- This bar carries the shelf wires across the front half of a pull-out refrigerator shelf.
- Datum: axis of the shelf frame's front rod. The bar's centre line lies 135 mm behind it, and the next support is at 270 mm.
- It is joined at both ends to the frame's side rods, 6 mm thick, whose inner faces are 461.6 mm apart there.
- 39 wires, 2.5 mm thick at 11 mm pitch, cross it and are joined to it. They lie on the frame's top, 6 mm above its underside.
- The frame slides on wall ribs that reach under the bar's ends, so nothing may hang below the frame's underside.
- Load: the shelf holds 45 kg; this bar's share is 142 N, spread along it.
- Cold, damp air; wiped with water, detergent or 70% ethanol.
- 36,000 a year.

The bar has 6 mm of height to work in, between the ribs below and the wires above, and must carry 142 N over 462 mm.

- **Section.** A 6 mm square fills that height. Taken as simply supported, it sees 142 × 462 / 8 / 36 = 228 MPa, against a yield of 355 MPa for S355. A 6 mm round rod has a section modulus of only 21 mm³ and would see 387 MPa, which is past yield.
- **Top face.** The square gives all 39 wires a flat seat for their resistance welds.
- **Length.** 461.6 mm brings the ends against the side rods, where they are welded. Top and underside are then flush with the frame, so the shelf slides freely.
- **Making.** Square bar is sawn to length, with no other work on it. Powder coating, 100 µm, follows once the whole shelf is welded, so the joints are covered too.

The part in FreeCAD (millimetres):

```python
"""Front cross bar. Square, for the rated load and as a flat seat for the wires' welds.

Drawn along z, with the origin at the centre of one end. CROSS_BAR_YS are measured
from the cabinet's front, 10 mm ahead of the front rod's axis.
"""

import math
import FreeCAD as App
import Part
from FreeCAD import Vector

LINER_HALF = 241
SIDE_DRAFT = 1.05
ROD_D = 6
SHELF_INSET = 4.5
CROSS_BAR_YS = (145, 280, 415)


def tan(degrees):
    return math.tan(math.radians(degrees))


def wall_x(y):
    return LINER_HALF - y * tan(SIDE_DRAFT)


def cross_bar_half(y):
    return round(wall_x(y + ROD_D / 2) - SHELF_INSET - ROD_D / 2, 2)


y = CROSS_BAR_YS[0]

result = Part.makeBox(ROD_D, ROD_D, 2 * cross_bar_half(y), Vector(-ROD_D / 2, -ROD_D / 2, 0))
Part.show(result)
```
